Each arm of a spraying drone folds sideways for transport. This is the outer half of the joint. Datum: the centre of the face where the halves meet, x outward along the arm, y sideways.

- The inner half has a flat end, 44.2 mm across, at x = 0. It holds an upright 5 mm pin at y = 15, in a slot 12.2 mm high with room for an 8.5 mm radius about the pin. Above and below the slot, up to 11 mm from mid-height, its two ears round the pin stand 5 mm past the flat end and need the same room in this half.
- The arm swings 118 degrees about the pin, and the two halves stop it there.
- Straight, the joint is closed by a hand-turned union nut with an M46 x 1.5 thread from x = 11 to 24. The pin must carry nothing in flight.
- The outer arm tube, bore 37.6 mm, starts at x = 24.
- The rotor, 370 mm out, lifts with up to 147 N: 54 N m at the joint.
- Two 4 mm leads, a 3 mm lead and a 6 mm hose pass through.
- Outdoors, in spray mist; 1,800 a year.

Nearly everything here is round about the arm's axis, so the piece is turned from 6061-T6. The lug, the room for the other half's ears and the slanted stop face are then milled.

The flat end takes the 54 N m by butting on the other half while the nut pulls on the M46 x 1.5 thread, from x = 12 to the shoulder at 24. The lug is 12 mm thick for the 12.2 slot. Its 5.16 mm hole leaves play round the pin, so the faces meet first. Beside the pin the end is cut back at 59 degrees, half the fold angle; a matching slant on the other half stops the arm at 118.

A 50 mm plug, 37.3 mm across, enters the tube with 0.15 mm all round for adhesive. It is bored to 34 mm to save mass, but only to 30 near its end, where the thicker wall takes two M3 screws as a second hold. The 20 mm bore through the web passes leads and hose. The leads bend over its mouth at every fold, and a sharp edge there could chafe them through to the metal, so the mouth is rounded by 1 mm. So are the edges that the lug and the ears' room form along the bore, which would otherwise be knives of about 50 degrees. The corners where these rounds meet are brushed smooth. The leads bend over the mouth of the inner half's bore too, and the same 1 mm round is asked of that half's designer.

The model, in FreeCAD:

```python
"""Tongue."""

import FreeCAD as App
import Part
from FreeCAD import Vector
import math

TUBE_BORE = 37.6
KNUCKLE_D, KNUCKLE_BORE, KNUCKLE_WEB = 44.2, 20, 12
PLUG_D, PLUG_BORE, PLUG_END = TUBE_BORE - 0.3, 34, 74  # the end that is bonded into the tube
LAND_D, LAND_FROM = 30, 64  # a thicker wall for the tube's screws
TONGUE_SHOULDER = 24
THREAD_D = 46
THREAD_START = 12
PIN_Y = 15
LUG_R, LUG_FILLET, LUG_ROOM = 5, 4.2, 8.5
BORE_ROUND = 1  # on every edge round the bore's mouth, as the leads bend there at each fold
TONGUE_W = 12
FOLD_ANGLE = 118  # the motor's housing at the arm's end stops 4 mm short of the next arm
PLUG_SCREW_X = 69
PLUG_SCREW_D = 3

X_AXIS = Vector(1, 0, 0)


def rod(at, along, d, length):
    return Part.makeCylinder(d / 2, length, Vector(*at), along)


def knuckle_profiles():
    """Outside and bore of the tongue, from the hinge's end, as (radius, place along the axis) points."""
    k, p, t = KNUCKLE_D / 2, PLUG_D / 2, THREAD_D / 2
    head = [(k, THREAD_START), (t, THREAD_START + t - k), (t, TONGUE_SHOULDER), (p, TONGUE_SHOULDER)]
    outside = [(k, -LUG_R - 0.5), *head, (p, PLUG_END - 1), (p - 0.6, PLUG_END)]
    bore = [(KNUCKLE_BORE / 2, -LUG_R - 0.5), (KNUCKLE_BORE / 2, KNUCKLE_WEB - 1), (KNUCKLE_BORE / 2 + 1, KNUCKLE_WEB), (PLUG_BORE / 2, KNUCKLE_WEB),
            (PLUG_BORE / 2, LAND_FROM), (LAND_D / 2, LAND_FROM), (LAND_D / 2, PLUG_END)]
    return outside, bore


def lug_root(pin, along, out):
    """The fillet between a face through the pin's axis and the lug: its ends on the face and the lug, and its middle."""
    reach = math.sqrt((LUG_R + LUG_FILLET) ** 2 - LUG_FILLET ** 2)
    on_face = pin + along * reach
    centre = on_face + out * LUG_FILLET
    on_lug = pin + (centre - pin) * (LUG_R / (LUG_R + LUG_FILLET))
    towards = (on_face - centre) + (on_lug - centre)
    middle = centre + towards * (LUG_FILLET / towards.Length)
    return on_face, middle, on_lug


def knuckle_plan():
    """A knuckle from above: butt face, slanted stop face, and the lug."""
    far, stop = PLUG_END + 5, 30
    half = math.radians(FOLD_ANGLE / 2)
    pin = Vector(0, PIN_Y, 0)
    butt, butt_mid, lug_start = lug_root(pin, Vector(0, -1, 0), Vector(-1, 0, 0))
    slant, slant_mid, lug_end = lug_root(pin, Vector(math.sin(half), math.cos(half), 0), Vector(-math.cos(half), math.sin(half), 0))
    corners = [slant, Vector((stop - PIN_Y) * math.tan(half), stop, 0), Vector(far, stop, 0), Vector(far, -stop, 0), Vector(0, -stop, 0), butt]
    edges = [
        Part.Arc(butt, butt_mid, lug_start).toShape(),
        Part.Arc(lug_start, Vector(-LUG_R, PIN_Y, 0), lug_end).toShape(),
        Part.Arc(lug_end, slant_mid, slant).toShape(),
    ]
    edges += [Part.LineSegment(a, b).toShape() for a, b in zip(corners, corners[1:])]
    return Part.Face(Part.Wire(edges))


TONGUE_PIN_HOLE = 5.16
lug_w = TONGUE_W
pin_hole = TONGUE_PIN_HOLE

outside, bore = knuckle_profiles()

# with the lug at full height, so that the bore's mouth is one smooth loop to round
kept = knuckle_plan().translated(Vector(0, 0, -THREAD_D)).extrude(Vector(0, 0, 2 * THREAD_D))

# The bores of the next two lie just inside the real one, so that only their rounds cut it
# the layer that the ears' room spares
lug = Part.makeBox(2 * THREAD_D, THREAD_D, lug_w, Vector(-THREAD_D, 0, -lug_w / 2))
lug = lug.cut(rod((-THREAD_D, 0, 0), X_AXIS, KNUCKLE_BORE - 0.2, 2 * THREAD_D))
lug = lug.makeFillet(BORE_ROUND, [e for e in lug.Edges if abs(e.Length - 2 * THREAD_D) < 0.01 and e.CenterOfMass.y < KNUCKLE_BORE / 2])

# for the ears, above and below the lug
room = rod((0, PIN_Y, THREAD_D), Vector(0, 0, -1), 2 * LUG_ROOM, 2 * THREAD_D)
room = room.fuse(rod((-KNUCKLE_BORE, 0, 0), X_AXIS, KNUCKLE_BORE - 0.1, 2 * KNUCKLE_BORE)).removeSplitter()
room = room.makeFillet(BORE_ROUND, [e for e in room.Edges if 1 < e.CenterOfMass.y < KNUCKLE_BORE / 2])
room = room.cut(lug)

points = [Vector(x, r, 0) for r, x in bore + outside[::-1]]
part = Part.Face(Part.makePolygon(points + points[:1])).revolve(Vector(0, 0, 0), X_AXIS, 360)
part = part.common(kept).removeSplitter()
mouth = [e for e in part.Edges if all(v.X < 0.01 and math.hypot(v.Y, v.Z) < KNUCKLE_BORE / 2 + 0.01 for v in e.Vertexes)]
part = part.makeFillet(BORE_ROUND, mouth)
part = part.cut(room)

# the pin's hole, and the plug's screw holes from above and below
part = part.cut(rod((0, PIN_Y, -lug_w), Vector(0, 0, 1), pin_hole, 2 * lug_w))
part = part.cut(rod((PLUG_SCREW_X, 0, -PLUG_D), Vector(0, 0, 1), PLUG_SCREW_D, 2 * PLUG_D))

result = part.removeSplitter()
Part.show(result)
```
